- Job: the floor plate of a two-armed robot on a column. It carries everything and keeps it from tipping.
- Positions from the plate's centre, x across and y to the rear, in mm.
- Post: four M8 screws from below at (±27, ±27). Lift tube: two M5 screws from below at (±7, 0).
- Two side brackets: M5 screws from above at (±62.5, ±28).
- Optional counterweight: M10 screws at (±90, 130) and (±90, 210).
- Four levelling castors: M12 stems 15 long, floor foot on the stem's axis, wheel touching the floor 37 off that axis and sweeping 61 round it.
- With wheels turned out, at most 750 across.
- Robot and castors weigh 45 kg without this plate, plus 10 kg in the hands. The arms tip with 110 N m in any direction; a further 65 N m push must not overturn it.
- Indoors, pushed about and knocked. 200 a year.

Weight low down is the job, so the plate is plain S235 steel, plasma-cut and then drilled in a jig. The castors go on a 560 mm circle: with wheels out that makes 560 + 2 x 61 = 682 mm, and with the feet down the nearest tipping edge lies 198 mm from the centre.

A disc of 620 x 25 mm weighs 59 kg, so the loaded total is 114 kg. The arms shift its centre of gravity by 110 / 1,118 = 98 mm. The remaining 100 mm are worth 112 N m, against the 65 asked.

On its wheels the robot is less steady, and this sets the plate's size. They trail by 37 mm, so the tipping edge can draw in to 161 mm, and 1,118 x 0.161 - 110 leaves 70 N m, 5 more than asked. Castors on a 540 mm circle under a 600 mm disc would leave 56 N m and miss the 65 by 9 while the robot is pushed about. At 15 mm thick the 620 mm disc would leave only 33 N m.

The thickness also gives the M12 stems their full 15 mm of thread. Castor, counterweight and bracket holes are tapped; post and lift holes are plain, for screws from below. The top edge has a 2.5 mm bevel and the lower edge is broken by 0.5 mm, since people handle and bump into it. The castors' and the counterweight's threads are countersunk on both sides.

The model, in build123d:

```python
"""Base plate."""

import math
from build123d import *

CUT = Mode.SUBTRACT
CLEAR = {2.5: 2.9, 3: 3.4, 4: 4.5, 5: 5.5, 6: 6.6, 8: 9}


def circle(d, count, start=0):
    return [(d / 2 * math.cos(a), d / 2 * math.sin(a)) for a in (math.radians(start + 360 * k / count) for k in range(count))]


def grid(us, vs):
    return [(u, v) for u in us for v in vs]


def both(v):
    return (-v, v)


CASTER_CIRCLE = 560  # with the wheels trailing inward, the tipping edge still lies 161 from the centre
BASE_D, BASE_T, BASE_EDGE = 620, 25, 2.5  # steel, 59 kg: it keeps the robot upright with both arms out and loaded
BASE_BREAK = 0.5
WEIGHT_HOLES = grid(both(90), (130, 210))  # M10, for the optional counterweight
FOOT_W = 111
BRACKET_W = 14
BRACKET_DOWN = both(28)
POST_PORTS = grid(both(27), both(27))
LIFT_FOOT = grid(both(7), [0])


def corners(points):
    """Edges round (u, v) points; a third value rounds that corner, or chamfers it if negative."""
    ends = []
    for k, (u, v, *size) in enumerate(points):
        here = Vector(u, v)
        a, b = ((Vector(*points[j % len(points)][:2]) - here).normalized() for j in (k - 1, k + 1))
        size, half = size[0] if size else 0, math.radians(a.get_angle(b)) / 2
        back = size / math.tan(half) if size > 0 else -size
        crown = here + (a + b).normalized() * (size / math.sin(half) - size) if size > 0 else None
        ends.append((here + a * back, crown, here + b * back))
    edges = []
    for (start, crown, end), after in zip(ends, ends[1:] + ends[:1]):
        if crown is not None:
            edges.append(Edge.make_three_point_arc(start, crown, end))
        elif (end - start).length > 1e-6:
            edges.append(Edge.make_line(start, end))
        if (after[0] - end).length > 1e-6:
            edges.append(Edge.make_line(end, after[0]))
    return edges


def outline(points):
    return Face(Wire(corners(points)))


def disc(d, at=(0, 0)):
    return Pos(*at) * Face(Wire.make_circle(d / 2))


ACROSS = {"x": Plane.YZ, "y": Plane.XZ, "z": Plane.XY}  # sketches are in (y, z), (x, z) and (x, y)
WAY = {"+x": Vector(1, 0, 0), "-x": Vector(-1, 0, 0), "+y": Vector(0, 1, 0), "-y": Vector(0, -1, 0), "+z": Vector(0, 0, 1), "-z": Vector(0, 0, -1)}


def pad(sketches, axis, a, b, mode=Mode.ADD):
    """Extrudes one sketch, or several, along an axis from a to b."""
    faces = [Pos(WAY["+" + axis] * min(a, b)) * (ACROSS[axis].location * s) for s in (sketches if isinstance(sketches, list) else [sketches])]
    extrude(faces, abs(b - a), dir=WAY["+" + axis], mode=mode)


def section_of(profile):
    return Plane.XZ.location * outline([(d / 2, *rest) for d, *rest in profile])


def spun(profile):
    return Solid.revolve(section_of(profile), 360, Axis.Z)


def spots(way, level, points=((0, 0),), x=None):
    """Places on the face that looks that way."""
    origins = [ACROSS[way[1]].from_local_coords(p) + WAY["+" + way[1]] * level for p in points]
    return [Plane(o, WAY[x] if x else ACROSS[way[1]].x_dir, WAY[way]).location for o in origins]


def sink(places, profile):
    tool = spun(profile)
    add([p * tool for p in places], mode=CUT)


def holes(places, d, depth, lead=0):
    sink(places, [(0, 0), *([(d + 2 * lead, 0), (d, -lead)] if lead else [(d, 0)]), (d, -depth), (0, -depth)])


def base_holes():
    """Each pattern in the base plate, with its diameter."""
    brackets = grid(both((FOOT_W + BRACKET_W) / 2), BRACKET_DOWN)
    return [(circle(CASTER_CIRCLE, 4), 12), (WEIGHT_HOLES, 10), (brackets, 5), (POST_PORTS, CLEAR[8]), (LIFT_FOOT, CLEAR[5])]


def base_mouths():
    """The casters' and the counterweight's threads lie open, and are countersunk from both sides."""
    return [(spots("+z", BASE_T, points) + spots("-z", 0, points), d) for points, d in base_holes()[:2]]


with BuildPart() as p:
    pad(disc(BASE_D), "z", 0, BASE_T)
    chamfer(p.edges().sort_by(Axis.Z)[-1], BASE_EDGE)
    chamfer(p.edges().sort_by(Axis.Z)[0], BASE_BREAK)
    for points, d in base_holes():
        holes(spots("+z", BASE_T, points), d, BASE_T)
    for places, d in base_mouths():
        holes(places, d, 1, BASE_BREAK)

result = p.part
```
